Function: the finger button that works a small slide switch inside a toy handset. One per handset, 20,000 a year.

Datum: underside of the shell's deck, z up, x along the stroke. The deck is 2 mm thick and has a window 11 × 6 mm. The switch's body tops out at z −4.5. Its lever, 2 mm along x by 1.5 mm across, stands from there to z −0.5 and moves 2 mm in all, centred on the window. It takes about 2 N.

The button is fitted to the lever before the board goes into the shell, which lies upside down at that moment, so it must stay on by itself. The window must remain covered from inside at both ends of the stroke. Nothing should drag on the deck, and a fingertip needs some grip.

This small part has to reach through the deck, cover the window and grip a lever. Injection moulding in ABS makes all three in one piece.

The button is 8 × 5.4 mm, which leaves 0.5 mm at each end of the stroke. It stands 3.5 mm above the deck, with three shallow grooves for the finger.

Under the deck is a flange 14.6 mm long. With the slider 1 mm off centre, its short end still laps the window by 0.8 mm. It hangs 0.5 mm below the deck so that it doesn't drag.

A boss under the flange surrounds the lever with 0.1 mm of play and stops 0.6 mm above the switch's body. Two crush ribs grip the lever across its 1.5 mm width, so the slider stays on upside down. A narrower core above the lever thins the button and leaves a shoulder for the lever's end.

The part in CadQuery (millimetres):

```python
"""Power slider. About the underside of the deck."""

import math
import cadquery as cq

DECK_Z = 33
WALL = 2
CRUSH_R = 0.5
CRUSH = 0.1
CRUSH_LEAD = 0.5
KEY_TOP = 36.5
SLIDER = (8, 5.4)
SLIDER_TRAVEL = 2
SLIDER_PLAY, FORK_PLAY = 0.5, 0.1  # under the deck and past each end of the stroke; round the switch's lever
FLANGE_T = 1.2
FLANGE_OUT = 1.3
TX_TOP = 22
SWITCH = (8.6, 4.4, 4.5)
SWITCH_LEVER = (2, 1.5, 4)
UP = (True, True, False)
tan = lambda degrees: math.tan(math.radians(degrees))


def drafted(length, width, radius, at, height, draft):
    """A block with round corners that stands on `at`; a positive draft narrows it toward its far end."""
    less = abs(height) * tan(draft)
    near = cq.Sketch().rect(length, width).vertices().fillet(radius).reset()
    far = cq.Sketch().rect(length - 2 * less, width - 2 * less).vertices().fillet(radius - less).reset()
    return (
        cq.Workplane("XY")
        .placeSketch(near, far.moved(cq.Location(cq.Vector(0, 0, height))))
        .loft(ruled=True)
        .translate(at)
    )


def crush_ribs(half, mouth, end):
    """A rib on each side of a lever whose sides are `half` from its axis."""
    y = half + CRUSH_R - CRUSH
    return (
        cq.Workplane("XY", origin=(0, 0, mouth + CRUSH_LEAD))
        .pushPoints([(0, -y), (0, y)])
        .circle(CRUSH_R)
        .extrude(end - mouth - CRUSH_LEAD)
    )


height, below = KEY_TOP - DECK_Z + WALL, DECK_Z - WALL - TX_TOP - SWITCH[2]

grip = (
    cq.Workplane("XY", origin=(0, 0, height - 0.4))
    .rarray(2, 1, 3, 1)
    .rect(1, SLIDER[1])
    .extrude(0.4)
)
fork = cq.Workplane("XY", origin=(0, 0, -below)).box(
    SWITCH_LEVER[0] + 2 * FORK_PLAY, SWITCH_LEVER[1] + 2 * FORK_PLAY, SWITCH_LEVER[2], centered=UP
)

result = (
    drafted(*SLIDER, 1, (0, 0, -SLIDER_PLAY), height + SLIDER_PLAY, 0.6)
    .cut(grip)
    .union(drafted(SLIDER[0] + 2 * SLIDER_TRAVEL + 2 * FLANGE_OUT, SLIDER[1] + 2 * FLANGE_OUT, 1, (0, 0, -SLIDER_PLAY), -FLANGE_T, 1))
    .union(drafted(SWITCH_LEVER[0] + 2.6, SWITCH_LEVER[1] + 2.6, 0.5, (0, 0, -SLIDER_PLAY), SLIDER_PLAY + 0.6 - below, 0.6))
    .cut(fork)
    .cut(drafted(SWITCH_LEVER[0] - 0.3, SWITCH_LEVER[1] - 0.2, 0.3, (0, 0, SWITCH_LEVER[2] - below), 3, 0.6))  # cored above the lever's shoulder
    .union(crush_ribs(SWITCH_LEVER[1] / 2, 0.6 - below, SWITCH_LEVER[2] - below))
)
```
